A panel socket for a removable power plug sits on the rounded shoulder of an unmanned aeroplane's fuselage. The skin there is 1.5 mm plastic sheet with an outside radius of 35 mm, curving across the socket's short side. It is too thin to hold the socket's screws, so a part is needed inside to take them. Measured from the skin's outer crest on the socket's axis, the socket body is 22 x 12 mm and reaches 18 mm inward, with its long side along the fuselage. Its two 2.9 mm tapping screws stand 15.5 mm either side of the axis, and their tips reach 10.5 mm inward. A hand pulls the plug out with up to about 80 N, many times a season. We build 20 aircraft a year.

The screws need depth to bite in, and the part must bed on a curve. A small saddle does both. It is sintered in PA12, which takes tapping screws well and gives the curved face without a mould at 20 a year.

The outer face has a 33.5 mm radius, the skin's inside, so it lies flat against the sheet for gluing. The block is 44 x 20 mm and 9.5 mm thick at the crest. It ends 11 mm inward, just beyond the screw tips, so each screw goes 9 mm deep into the nylon. An 80 N pull puts 40 N on each.

A 22.6 x 12.8 mm window lets the socket body through with 0.3 mm to spare at each end and 0.4 mm at each side. The 2.2 mm pilot holes keep about 3 mm of wall to the window and 5 mm to the ends.

The model, in build123d:

```python
"""Arming backing. Lies inside the shoulder and takes the arming socket's screws"""

from build123d import *

SHELL = 1.5
PILOT = 2.2
SIDES = (1, -1)  # aft, forward of the socket's axis
FRONT = (149, 0, 265, 40, 35)
ARMING_SCREWS = [(s * 15.5, 0) for s in SIDES]  # XT90 panel socket


def post(d, z0, z1, mode=Mode.ADD):
    with Locations((0, 0, (z0 + z1) / 2)):
        Cylinder(d / 2, abs(z1 - z0), mode=mode)


def bore(d, z0, z1):
    post(d, z0, z1, Mode.SUBTRACT)


def slab(x0, x1, y0, y1, z0, z1, mode=Mode.ADD):
    with Locations(((x0 + x1) / 2, (y0 + y1) / 2, (z0 + z1) / 2)):
        Box(abs(x1 - x0), abs(y1 - y0), abs(z1 - z0), mode=mode)


def facing(point, normal, x_dir=None):
    return Plane(point, x_dir, normal).location if x_dir else Plane(point, z_dir=normal).location


with BuildPart() as saddle:
    slab(-22, 22, -10, 10, -11, 0)
    with Locations(facing((0, 0, -FRONT[4]), (1, 0, 0))):
        post(2 * (FRONT[4] - SHELL), -30, 30, Mode.INTERSECT)
    slab(-11.3, 11.3, -6.4, 6.4, -12, 0, Mode.SUBTRACT)
    with Locations(*ARMING_SCREWS):
        bore(PILOT, -12, 0)

result = saddle.part
```
